This gear steers the driven wheel of a factory vehicle. It meshes with a ring gear of 90 teeth, module 2.5 and 20° pressure angle, at a centre distance of 150 mm. Heights count from the lower edge of the ring's teeth, which are 25 mm high. A gearmotor's 18 mm shaft comes down from above, with a shoulder at 35.8 mm, a 6 × 6 × 28 mm key and an M6 thread in its end at -0.7 mm. It passes a 44 mm hole in a plate whose underside is at 33.8 mm. Parts turn below -16 mm. Torque peaks at 34 Nm, slowly and in both directions, in a dusty hall. The yearly need is 80, two for each vehicle.

The centre distance leaves a pitch radius of 37.5 mm, so 30 teeth and a ratio of three. Peak tooth force is 34 Nm / 37.5 mm ≈ 910 N. Over 25 mm of contact that bends a tooth with only about 40 MPa. Wear from dust and constant reversing matters more, so the gear is C45, turned and hobbed, with hardened teeth and the bore ground afterwards.

The toothed part is 27 mm high and overlaps the ring's teeth at both edges. Above it a 36 mm hub rises into the plate's hole, 4 mm clear all round, to the shaft's shoulder. Total height is 37 mm. The shaft then ends 0.5 mm inside the lower face, so a washer and screw clamp the gear and not the shaft.

The keyway runs right through, for broaching. Teeth are cut 0.12 mm thin for backlash.

The model, in build123d:

```python
"""Pinion. z = 0 is its lower face, 1.2 mm below the lower edge of the ring's teeth; the hub points up."""

import math
from build123d import *

GEAR_MODULE = 2.5
PINION_TEETH = 30
BACKLASH = 0.12
PINION_FACE = 27
PINION_H = 37
PINION_HUB_D = 36
SHAFT_D = 18
KEY = 6
KEYWAY_TO = 11.8
LEAD_IN = 0.5
UP = (Align.CENTER, Align.CENTER, Align.MIN)


def polar(radius, angle):
    return radius * math.cos(math.radians(angle)), radius * math.sin(math.radians(angle))


def tip_radius(teeth):
    return GEAR_MODULE * (teeth + 2) / 2


def tooth_gaps(teeth):
    """What the hob takes out between involute spur teeth at 20 degrees; the first tooth stands on +X."""
    pitch_r = GEAR_MODULE * teeth / 2
    base_r, root_r, out_r = pitch_r * math.cos(math.radians(20)), pitch_r - 1.25 * GEAR_MODULE, tip_radius(teeth) + 0.3

    def roll(r):
        pressure = math.acos(min(base_r / r, 1))
        return math.tan(pressure) - pressure

    def half_gap(r):
        return math.degrees((math.pi * GEAR_MODULE / 2 + BACKLASH) / (2 * pitch_r) - roll(pitch_r) + roll(r))

    radii = [root_r + (out_r - root_r) * k / 5 for k in range(6)]
    left, right = ([polar(r, side * half_gap(r)) for r in radii] for side in (-1, 1))
    with BuildSketch() as gap:
        with BuildLine():
            Spline(*left)
            Line(left[-1], right[-1])
            Spline(*right[::-1])
            Line(right[0], left[0])
        make_face()
    return Sketch([gap.face().rotate(Axis.Z, (k + 0.5) * 360 / teeth) for k in range(teeth)])


with BuildPart() as pinion:
    Cylinder(tip_radius(PINION_TEETH), PINION_FACE, align=UP)
    Cylinder(PINION_HUB_D / 2, PINION_H, align=UP)
    with Locations((0, 0, PINION_H)):
        CounterSinkHole(SHAFT_D / 2, SHAFT_D / 2 + LEAD_IN, counter_sink_angle=90)
    Box(KEYWAY_TO, KEY, PINION_H, align=(Align.MIN, Align.CENTER, Align.MIN), mode=Mode.SUBTRACT)
    extrude(tooth_gaps(PINION_TEETH), PINION_FACE, dir=(0, 0, 1), mode=Mode.SUBTRACT)

result = pinion.part
```
